One wall of the box round a 6 kW magnetron, through which the waveguide leaves. Datum: the waveguide's centre on the wall; x to the rear, y up, in mm.

- WR340 flanges clamp it from both sides: opening 86.36 × 43.18, ten M6 at (0, ±34.14; ±38.1) and (±59.53; ±17.04).
- The inner flange carries 6 kg, centred 100 mm from the wall.
- It stands beside an 8 mm base, with M4 screws at x −140, 0, 120, y −167.
- A sheet cover, 337 wide inside with its ceiling at y 51.5, takes M3 screws in the wall's edges: at the sides y −128, −53, 22; on top x ±145.
- Fittings screw into it: M20×1.5 (−105, 7); G1/4 (−20, −127); M16×1.5 (−130, −68), (−90, −132), (−55, −106), (40, −106); M12×1.5 (−125, −33), (100, −73); earth M6 (145, −143).
- 20 a year.

This wall is part of the waveguide, since it lies between two flanges. It therefore has to be flat, conductive and thick enough for the threads. I mill it from 8 mm 6061-T6 plate, 337 × 222.5 mm, so that its edges meet the cover.

Eight millimetres gives the M20 × 1.5 fitting five turns of thread. It also takes the cover's M3 screws in the edge with 2.5 mm of metal on each side. Folded sheet would need a nut behind every fitting and would not stay flat under the flanges.

Strength is no issue. The 6 kg at 100 mm makes 6 N m, and across the plate's width, less the holes, that is about 2 MPa.

The opening has the guide's own size, so the bore runs on without a step; its corners keep a 2.5 mm radius from the cutter. The ten flange holes are clear at 6.6 mm, so the screws pull the two flanges together through the wall.

CAD program (FreeCAD, mm):

```python
"""Head guide wall."""

import FreeCAD as App
import Part
from FreeCAD import Vector

G14 = 13.16
WR340 = (86.36, 43.18)
BOLTS_340 = [(u, v) for u in (-34.14, 0, 34.14) for v in (-38.1, 38.1)] + [(u, v) for u in (-59.53, 59.53) for v in (-17.04, 17.04)]
GUIDE_Z = 1568
HEAD_Z = (1397, 1621)
HEAD_D, HEAD_WALL, HEAD_BASE_T, COVER_T = 340, 8, 8, 1.5
COVER_SCREWS_Z, COVER_SCREWS_Y, HEAD_BASE_SCREWS = (1440, 1515, 1590), (-145, 145), (-140, 0, 120)
HEAD_INLET, HEAD_OUTLET, HEAD_BRANCH = (-105, 1575), (-20, 1441), (-130, 1500)  # these and the sockets: distance to the rear of the guide's centre, and height over the floor, as GUIDE_Z
HEAD_SOCKETS = [(-90, 1436), (-55, 1462), (40, 1462), (-125, 1535), (100, 1495)]  # high voltage, control, filament, detector, arc sensor
HEAD_SOCKET_THREADS = (16, 16, 16, 12, 12)  # cable glands (EN 60423), pitch 1.5
HEAD_EARTH_AT = (145, 1425)
LEFT = Vector(-1, 0, 0)
FRONT = Vector(0, -1, 0)
UP = Vector(0, 0, 1)
CLEAR = {3: 3.4, 4: 4.5, 5: 5.5, 6: 6.6, 8: 9, 10: 11, 12: 13}


def block(x, y, z, r):
    """A box between limits (one number: that size, centred), with the edges along z rounded."""
    (x0, x1), (y0, y1), (z0, z1) = [sorted(v) if isinstance(v, (tuple, list)) else (-v / 2, v / 2) for v in (x, y, z)]
    box = Part.makeBox(x1 - x0, y1 - y0, z1 - z0, Vector(x0, y0, z0))
    return box.makeFillet(r, [e for e in box.Edges if abs(e.Vertexes[0].Z - e.Vertexes[1].Z) > 1e-6])


def holes(d, depth, points, along=UP):
    return [Part.makeCylinder(d / 2, depth, Vector(*p), along) for p in points]


HEAD_IN_Y = HEAD_D / 2 - COVER_T
HEAD_CEILING = HEAD_Z[1] - COVER_T


def head_wall():
    """From the guide's centre x runs to the rear and y up; z runs outward from the wall's inner face."""
    plate = block(2 * HEAD_IN_Y, (HEAD_Z[0] - GUIDE_Z, HEAD_CEILING - GUIDE_Z), (0, HEAD_WALL), r=2)
    cuts = holes(CLEAR[4], HEAD_WALL, [(y, HEAD_Z[0] + HEAD_BASE_T / 2 - GUIDE_Z, 0) for y in HEAD_BASE_SCREWS])
    for s in (-1, 1):
        cuts += holes(3, 9, [(s * HEAD_IN_Y, z - GUIDE_Z, HEAD_WALL / 2) for z in COVER_SCREWS_Z], LEFT * s)
    cuts += holes(3, 9, [(y, HEAD_CEILING - GUIDE_Z, HEAD_WALL / 2) for y in COVER_SCREWS_Y], FRONT)
    return plate.cut(cuts)


wall = head_wall()
cuts = [block(*WR340, (0, HEAD_WALL), r=2.5)]
cuts += holes(CLEAR[6], HEAD_WALL, [(u, v, 0) for u, v in BOLTS_340])
cuts += holes(20, HEAD_WALL, [(HEAD_INLET[0], HEAD_INLET[1] - GUIDE_Z, 0)])  # M20 x 1.5
cuts += holes(G14, HEAD_WALL, [(HEAD_OUTLET[0], HEAD_OUTLET[1] - GUIDE_Z, 0)])
cuts += holes(16, HEAD_WALL, [(HEAD_BRANCH[0], HEAD_BRANCH[1] - GUIDE_Z, 0)])  # M16 x 1.5
for (y, z), thread in zip(HEAD_SOCKETS, HEAD_SOCKET_THREADS):
    cuts += holes(thread, HEAD_WALL, [(y, z - GUIDE_Z, 0)])
cuts += holes(6, HEAD_WALL, [(HEAD_EARTH_AT[0], HEAD_EARTH_AT[1] - GUIDE_Z, 0)])

result = wall.cut(cuts)
Part.show(result)
```
